- Spans a shaker's tray from wall to wall and carries three clamping bars that slide along it. The bars are drilled to suit it.
- The walls are 1.5 mm sheet, 247 mm apart inside. Each has an upright slot 4.2 mm wide, its edges rounded to R0.3.
- At each end a hand knob with an M4 × 10 mm stud comes through the slot and locks the rail at any height. Knob torque is about 0.4 N m.
- Loosened, the rail must move up and down freely between the walls.
- Bars and rails together weigh 3.5 N; pushes on the bars reach 20 N along the rails.
- Splashed with water, wiped with 70% ethanol.
- 6,000 needed each year.

Splashes and sliding bars rule out a coating that could wear off, so the rail is plain 304 bar, 6 mm in diameter, turned to length and tapped at both ends.

It is 246.6 mm long, 0.2 mm short of each wall. Loose, it slides freely. Tightened, the knob draws the wall in onto the rail's end and pinches it. At 0.4 N m an M4 stud pulls with about 400 / (0.2 × 4) = 500 N, far more than the bars need.

The end bears only on the strips beside the slot, about 0.5 mm wide on each side, so its chamfer is just 0.1 mm.

The M4 thread is 10 mm deep, more than the 8.5 mm of stud past the wall, and the drill goes 3 mm further for the tap. The strips are the weak spot: 500 N on their 2.2 mm² is about 230 MPa, so the wall may take marks there. That is the price of a slim rail, and it is to be tested.

CAD program (FreeCAD, mm):

```python
"""Rail."""

import FreeCAD as App
import Part
from FreeCAD import Vector

TRAY = 250
TRAY_T = 1.5
RAIL_D = 6
RAIL_TAP = 10
RAIL_CHAMFER = 0.1
TRAY_INSIDE, RAIL_PLAY = TRAY - 2 * TRAY_T, 0.2
RAIL_L = TRAY_INSIDE - 2 * RAIL_PLAY  # the rails slide freely until the knobs draw the walls onto their ends
M4_CORE = 3.3

rail = Part.makeCylinder(RAIL_D / 2, RAIL_L, Vector(0, 0, -RAIL_L / 2))
rail = rail.makeChamfer(RAIL_CHAMFER, [e for e in rail.Edges if isinstance(e.Curve, Part.Circle)])
for side in (-1, 1):
    end = Vector(0, 0, side * RAIL_L / 2)
    inward = Vector(0, 0, -side)
    rail = rail.cut(Part.makeCylinder(2, RAIL_TAP, end, inward))
    rail = rail.cut(Part.makeCylinder(M4_CORE / 2, RAIL_TAP + 3, end, inward))

result = rail
Part.show(result)
```
